Loose M3 x 10 screws lie in a hopper, and a rising plate lifts some of them to a rail. This part is the hopper's left wall and floor. x runs right from the rail's middle, y from the hopper's middle, z up from the deck.
- It holds 600 screws below the rail's top, z = 103.5. Loose, each takes 0.3 cm³ and weighs 0.75 g.
- Screws must slide to the plate by themselves. The plate's face is at x = -13.2; at its lowest, its crest stands at z = 51.7.
- The plate's link rises to z = 40 underneath.
- End walls, 1.5 mm thick, have their inner faces at y = ±50 and are joined to this part for good.
- A guard below, x = -78 to -76.5, ends at z = 80.
- Screws are poured in through a roof opening that ends at x = -70. The roof and a beam under it leave room up to z = 177; the hood's side is at x = -89.5.
- 1,200 a year.

Wall, floor and lip are one sheet of 1.5 mm stainless 304, laser-cut and bent at both ends of the floor. Paint would be scraped off by the screws and end up on the rail; bare stainless needs none, and it is passivated after welding.

The floor falls by 25 degrees. Its slope of 0.47 is well above the friction of steel on steel, about 0.3, so screws slide down. Its end rounds off down to z = 52.5, still above the lowered plate's crest, so they roll onto the plate.

Up to the rail's top the trough holds 62.8 x 34.4 x 100 mm = 216 cm³, or about 720 screws.

At the plate the sheet turns down to z = 41, just above the link. This stiffens the floor's long free edge and keeps a gap of 0.5 mm, too narrow for a 3 mm shank.

The wall rises to z = 168 and stands outside the roof's opening, so poured screws land inside. Two tabs at each end locate the sheet in the end walls for welding.

CAD program (FreeCAD, mm):

```python
"""Hopper trough."""

import math
import FreeCAD as App
import Part
from FreeCAD import Vector

SHEET = 1.5
HOPPER_L = 100
HOPPER_X = 78
HOPPER_H = 168
WALL_IN, WALL_OUT = HOPPER_L / 2, HOPPER_L / 2 + SHEET
TAB_W = 10
RAIL_ROOM = 5.2
FLOOR_SLOPE, FLOOR_LOW, SKIRT_LOW = 25, 53.5, 41
LIFT_T = 6
LIFT_PLAY = 0.5
LIFT_BACK = -RAIL_ROOM - SHEET - LIFT_PLAY
LIFT_FACE = LIFT_BACK - LIFT_T


def cornered(corners, y):
    """Draws an outline of corners (x, z) or (x, z, radius); the first and last are sharp."""
    points = [Vector(c[0], y, c[1]) for c in corners]
    edges = []
    last = points[-1]
    for i, corner in enumerate(corners):
        point = points[i]
        if len(corner) == 2:
            edges.append(Part.LineSegment(last, point).toShape())
            last = point
            continue
        radius = corner[2]
        back = (points[i - 1] - point).normalize()
        ahead = (points[i + 1] - point).normalize()
        half = back.getAngle(ahead) / 2
        start = point + back * (radius / math.tan(half))
        middle = point + (back + ahead).normalize() * (radius / math.sin(half) - radius)
        end = point + ahead * (radius / math.tan(half))
        edges.append(Part.LineSegment(last, start).toShape())
        edges.append(Part.Arc(start, middle, end).toShape())
        last = end
    return Part.Face(Part.Wire(edges))


def folded(span, line, t, bend=None):
    """Bent sheet along y: line is one of its faces, and the metal lies to its left."""
    bend = bend or t
    points = [Vector(x, 0, z) for x, z in line]
    ways = [(b - a).normalize() for a, b in zip(points, points[1:])]
    lefts = [Vector(-w.z, 0, w.x) for w in ways]
    first = points[0] + lefts[0] * t
    final = points[-1] + lefts[-1] * t
    near, far = [line[0]], [(first.x, first.z)]
    for point, a, b in zip(points[1:], lefts, lefts[1:]):
        inward = a.cross(b).y < 0
        other = point + (a + b) * (t / (1 + a.dot(b)))
        near.append((point.x, point.z, bend + t * inward))
        far.append((other.x, other.z, bend + t * (not inward)))
    outline = cornered([*near, line[-1], (final.x, final.z), *far[::-1]], span[0])
    return outline.extrude(Vector(0, span[1] - span[0], 0))


def rise(run, angle):
    return run * math.tan(math.radians(angle))


TROUGH_LIP = LIFT_FACE - LIFT_PLAY - SHEET
# a point of the sheet's face, its heading there with the metal to the left, and how far along the tab begins
TABS = [((-HOPPER_X, HOPPER_H), -90, 8), ((TROUGH_LIP, FLOOR_LOW), -FLOOR_SLOPE, -15)]


def tabs():
    """The tabs of the sheet, flush with the end walls."""
    shapes = []
    for (x, z), heading, along in TABS:
        tab = Part.makeBox(TAB_W, 2 * WALL_OUT, SHEET, Vector(along, -WALL_OUT, 0))
        tab.Placement = App.Placement(Vector(x, 0, z), App.Rotation(Vector(0, -1, 0), heading)) * tab.Placement
        shapes.append(tab)
    return shapes


trough = folded(
    (-WALL_IN, WALL_IN),
    [
        (-HOPPER_X, HOPPER_H),
        (-HOPPER_X, FLOOR_LOW + rise(TROUGH_LIP + HOPPER_X, FLOOR_SLOPE)),
        (TROUGH_LIP, FLOOR_LOW),
        (TROUGH_LIP, SKIRT_LOW),
    ],
    SHEET,
)
trough = trough.multiFuse(tabs()).removeSplitter()

result = trough
Part.show(result)
```
